We need a lid for the top of a table robot's shoulder casting. Through that opening the fitter reaches the waist screws and the cables; afterwards it must stay shut against steam and shampoo.

Datum: the waist axis, with z from the bench.
- The seat is a flat ring at z = 237.5. The opening inside it is 72 mm across, and the recess round it is 90.6 mm across and 2.5 mm deep at the middle of the saddle. In front the saddle slopes away, and the seat ends 44 mm from the axis.
- Four M3 threads stand in the seat on an 82 mm circle, at 45° to the forward axis. They are tapped right through into the shoulder, so their screws go in with a sealing thread-locker.
- A stock blanking grommet, made for a 20 mm hole in a 2 mm wall, snaps into the centre.
- Liquid gasket goes on the seat.

The lid carries no load beyond a hand's push. We build 1,500 robots a year, with one lid each.

The lid is a flat disc, so it is laser cut from mild steel sheet and painted against the damp. No bend or press tool is needed.

The grommet wants a 2 mm wall, and 2 mm also keeps the plate 0.5 below the middle of the saddle in the 2.5 mm recess. A diameter of 90 leaves 0.3 mm all round in the 90.6 recess, enough for paint and for placing it by hand. The disc covers the ring from 72 to 90, which gives the liquid gasket a band 9 mm wide, and 8 at the front.

Four holes of 3.4 mm on the 82 circle clear the M3 screws. Each leaves 45 - 41 - 1.7 = 2.3 mm of steel to the edge. The 20 mm hole in the centre takes the grommet.

The model, in build123d:

```python
"""Shoulder lid."""

from math import cos, radians, sin
from build123d import *

CLEARANCE = {3: 3.4, 4: 4.5, 5: 5.5, 6: 6.6, 10: 11}
WAYS = {"+X": Vector(1, 0, 0), "-X": Vector(-1, 0, 0), "+Y": Vector(0, 1, 0), "-Y": Vector(0, -1, 0), "+Z": Vector(0, 0, 1), "-Z": Vector(0, 0, -1)}


def spot(face, u=0, v=0):
    """The point at (u, v) on a face."""
    xyz = [u, v]
    xyz.insert("XYZ".index(face[0][1]), face[1])
    return Vector(*xyz)


def polar(r, angle, centre=(0, 0)):
    return centre[0] + r * cos(radians(angle)), centre[1] + r * sin(radians(angle))


def ring(count, across, first=None, centre=(0, 0)):
    """A bolt circle; it straddles the first axis unless the first angle is given."""
    first = 180 / count if first is None else first
    return [polar(across / 2, first + k * 360 / count, centre) for k in range(count)]


def rod(face, place, d, length, d_end=None):
    """A round or tapered bar that stands on a face; a negative length goes into it."""
    at = Plane(spot(face, *place), z_dir=WAYS[face[0]] * (1 if length > 0 else -1))
    return Solid.make_cone(d / 2, d_end / 2, abs(length), at) if d_end else Solid.make_cylinder(d / 2, abs(length), at)


def rods(face, places, d, length, d_end=None):
    return [rod(face, place, d, length, d_end) for place in places]


def join(*solids):
    """Adds solids to the piece that is being built."""
    add(list(solids))


def remove(*solids):
    """Takes solids from the piece that is being built."""
    add(list(solids), mode=Mode.SUBTRACT)


SADDLE = 240
LID, LID_D, LID_SCREWS = ("+Z", SADDLE - 2.5), 90, ring(4, 82)
PANEL = 2
LID_HOLE = 20

with BuildPart() as lid:
    join(rod(LID, (0, 0), LID_D, PANEL))
    remove(rod(LID, (0, 0), LID_HOLE, PANEL), *rods(LID, LID_SCREWS, CLEARANCE[3], PANEL))

result = lid.part
```
